Front disc of a small suction fan that turns at 36,000 rpm. Datum: the fan's axis, and the disc's face toward the blades.

1. It closes nine blades on a back disc of PBT-GF30, 50 mm across. The blades are 1.0 mm thick. Each follows an arc through radius 13 mm at 0°, 18.5 mm at −30° and 24.2 mm at −57°. The joint must be permanent.
2. Air comes in through a fixed lip, 22.4 mm outside diameter, that ends 1.5 mm in front of the datum face. Little air may leak back round it, and nothing may touch.
3. In front, the casing leaves 4.1 mm at 13 mm radius, and more further out.
4. The built fan is balanced to G6.3. At that stage this disc is the only face that can be reached.
5. The air is damp and carries fine drops.

50,000 a year.

The disc is moulded in PBT-GF30 like the back disc, so that the blades can be welded to it. PBT takes up little water and so holds its balance. At 36,000 rpm the hoop stress at the eye is about 12 MPa, low for this material.

Nine curved grooves, 0.7 mm deep and at their floor 0.04 mm wider than the blade on each side, place the blades and hold the melt. The disc is 1.6 mm thick, so 0.9 mm stays under them.

The eye is 23.6 mm across and leaves 0.6 mm round the fixed lip. A collar with a 1.2 mm wall reaches 3 mm in front of the datum, so it overlaps the lip by 1.5 mm and makes the leak path longer. That is before welding: the blades end in ridges 0.5 mm high, and as these melt the disc sinks toward the back disc by as much. An overlap of 1.0 mm is left.

For balancing, the front carries a rim 1.6 mm wide and 1 mm high, 48.4 mm across. Material can be milled off it in spots, far out where a little counts, without thinning the disc. All shapes open along the axis, to the front or to the back, so the mould needs no slides. Straight walls would lack the 0.5° of draft that this glass-filled plastic needs to leave the steel without scoring. So the walls of eye, collar, rim and grooves lean by 0.5°, and the disc's edge too. Eye and grooves widen toward the blades; collar, rim and edge narrow toward the front. Over the 3 mm of the eye that is 0.03 mm on each side: it is 23.6 mm across at the collar's front end, so the draft takes nothing from the gap round the lip, and 23.65 mm at the datum. The grooves are 0.006 mm wider on each side at their mouth than at their floor.

The model, in build123d:

```python
"""Impeller shroud.

Z runs along the fan's axis, from the front toward the blades. The datum face, toward the blades, lies at z = 17.0.
"""

from functools import cache
from math import cos, radians, sin
from build123d import *

INLET_WALL = 1.2
IMPELLER_D = 50.0
EYE_D = 23.6
SHROUD_Z = 15.4
SHROUD_T = 1.6
SHROUD_DRAFT = 0.5  # degrees, on all walls along the axis
COLLAR_Z = 14.0
BALANCE_D, BALANCE_W, BALANCE_H = 48.4, 1.6, 1.0  # rim on the shroud, which is milled down in spots to balance the fan
BLADES, BLADE_T, BLADE_LINE, BLADE_SEAT = 9, 1.0, ((13.0, 0), (18.5, -30), (24.2, -57)), 0.7


def polar(radius, angle, about=(0, 0)):
    return about[0] + radius * cos(radians(angle)), about[1] + radius * sin(radians(angle))


def lean(height):
    """How far a drafted wall leans over a height."""
    return abs(height) * sin(radians(SHROUD_DRAFT)) / cos(radians(SHROUD_DRAFT))


def polygon(points, plane=Plane.XY):
    with BuildSketch(plane) as sketch:
        with BuildLine():
            Polyline(*points, close=True)
        make_face()
    return sketch.sketch


def prism(sketch, z0, z1, draft=0, mode=Mode.ADD):
    """Extrudes a sketch from z0 to z1; its walls lean in by the draft on the way."""
    solids = [Solid.extrude(face.moved(Location((0, 0, z0))), (0, 0, z1 - z0)) for face in sketch.faces()]
    if draft:
        neutral = Plane((0, 0, z0), z_dir=(0, 0, z1 - z0))
        solids = [solid.draft([face for face in solid.faces() if abs(face.normal_at().Z) < 0.5], neutral, draft) for solid in solids]
    add(solids, mode=mode)


def turned(profile, *points, mode=Mode.ADD):
    """Revolves a profile of (radius, z) about an upright axis through each point."""
    solid = revolve(polygon(profile, Plane.XZ), Axis.Z, mode=Mode.PRIVATE)
    with Locations(*(points or [(0, 0)])):
        add(solid, mode=mode)


def blade_outlines(grow=0):
    with BuildSketch() as blade:
        with BuildLine(mode=Mode.PRIVATE) as line:
            ThreePointArc(*[polar(*point) for point in BLADE_LINE])
        SlotArc(line.edge(), BLADE_T + 2 * grow)
    return Sketch() + [Rot(0, 0, 360 * k / BLADES) * blade.sketch for k in range(BLADES)]


@cache
def make_impeller_shroud():
    eye, top = EYE_D / 2, SHROUD_Z + SHROUD_T
    rim, rim_end = BALANCE_D / 2, SHROUD_Z - BALANCE_H
    with BuildPart() as shroud:
        # the eye widens toward the blades; collar, rim and edge narrow toward the front
        turned([(eye, COLLAR_Z), (eye + INLET_WALL, COLLAR_Z), (eye + INLET_WALL + lean(SHROUD_Z - COLLAR_Z), SHROUD_Z),
                (IMPELLER_D / 2 - lean(SHROUD_T), SHROUD_Z), (IMPELLER_D / 2, top), (eye + lean(top - COLLAR_Z), top)])
        turned([(rim - BALANCE_W, SHROUD_Z), (rim, SHROUD_Z), (rim - lean(BALANCE_H), rim_end), (rim - BALANCE_W + lean(BALANCE_H), rim_end)])
        prism(blade_outlines(0.04 + lean(BLADE_SEAT)), top, top - BLADE_SEAT, SHROUD_DRAFT, Mode.SUBTRACT)  # the blades are welded into these grooves
    return shroud.part


result = make_impeller_shroud()
```
